Six of these posts hold a quadcopter's two plates 27 mm apart, which makes 18,000 a year. M3 x 8 screws enter from both ends, through 3.5 mm of plate at the top and 2 mm at the bottom. Measured up from the lower plate, a plastic guard 10.5 mm high surrounds the post with a 4.7 mm bore, widened to 6.3 mm from 9.7 mm up; the post must locate this guard and hold it down without relying on the plastic for screw tension. Above the guard, soft fittings with 4.3 mm bores are pushed onto some of the posts. A guard can take a 50 N knock.

The screws should clamp metal only, so the post runs the full 27 mm from plate to plate. Its 4.5 mm foot fills the guard's bore with 0.2 mm of play. A 6 mm collar, 0.8 mm thick, starts 9.7 mm up and sits in the guard's recess, flush with its top. The same 4.5 mm diameter gives the soft fittings 0.2 mm of grip.

Aluminium 7075-T6 keeps six posts light and still holds a thread in a 0.75 mm wall, 0.6 mm at the grooves. Each end is tapped M3 for 7.5 mm, which takes the 4.5 mm of screw that reaches in at the top and the 6 mm at the bottom. A 2.5 mm bore runs right through. The post is round throughout, so it is turned from 6 mm bar, whose surface stays on as the collar. The shank has four shallow grooves, and the ends are chamfered 0.2 mm.

The model, in FreeCAD:

```python
"""Standoff."""

import FreeCAD as App
import Part
from FreeCAD import Vector

BAY_H = 27
GUARD_H = 10.5
POST_D, POST_L, POST_CHAMFER, POST_THREAD_L = 4.5, BAY_H, 0.2, 7.5
COLLAR_D = 6
COLLAR_T = 0.8
FOOT_L = GUARD_H - COLLAR_T
POST_THREAD, POST_PITCH = 3, 0.5
POST_GROOVES, POST_GROOVE_W, POST_GROOVE_D = (1.5, 2.8), 0.5, 4.2  # from each end of the shank
POST_GROOVE_ZS = sorted(z for g in POST_GROOVES for z in (GUARD_H + g, POST_L - g))

post = Part.makeCylinder(POST_D / 2, POST_L)
post = post.makeChamfer(POST_CHAMFER, [e for e in post.Edges if isinstance(e.Curve, Part.Circle)])
collar = Part.makeCylinder(COLLAR_D / 2, COLLAR_T, Vector(0, 0, FOOT_L))
post = post.fuse(collar).removeSplitter()
for z in POST_GROOVE_ZS:
    base = Vector(0, 0, z - POST_GROOVE_W / 2)
    groove = Part.makeCylinder(POST_D, POST_GROOVE_W, base)
    groove = groove.cut(Part.makeCylinder(POST_GROOVE_D / 2, POST_GROOVE_W, base))
    post = post.cut(groove)
post = post.cut(Part.makeCylinder((POST_THREAD - POST_PITCH) / 2, POST_L))
for z in (0, POST_L - POST_THREAD_L):  # M3 at each end
    post = post.cut(Part.makeCylinder(POST_THREAD / 2, POST_THREAD_L, Vector(0, 0, z)))

result = post.removeSplitter()
Part.show(result)
```
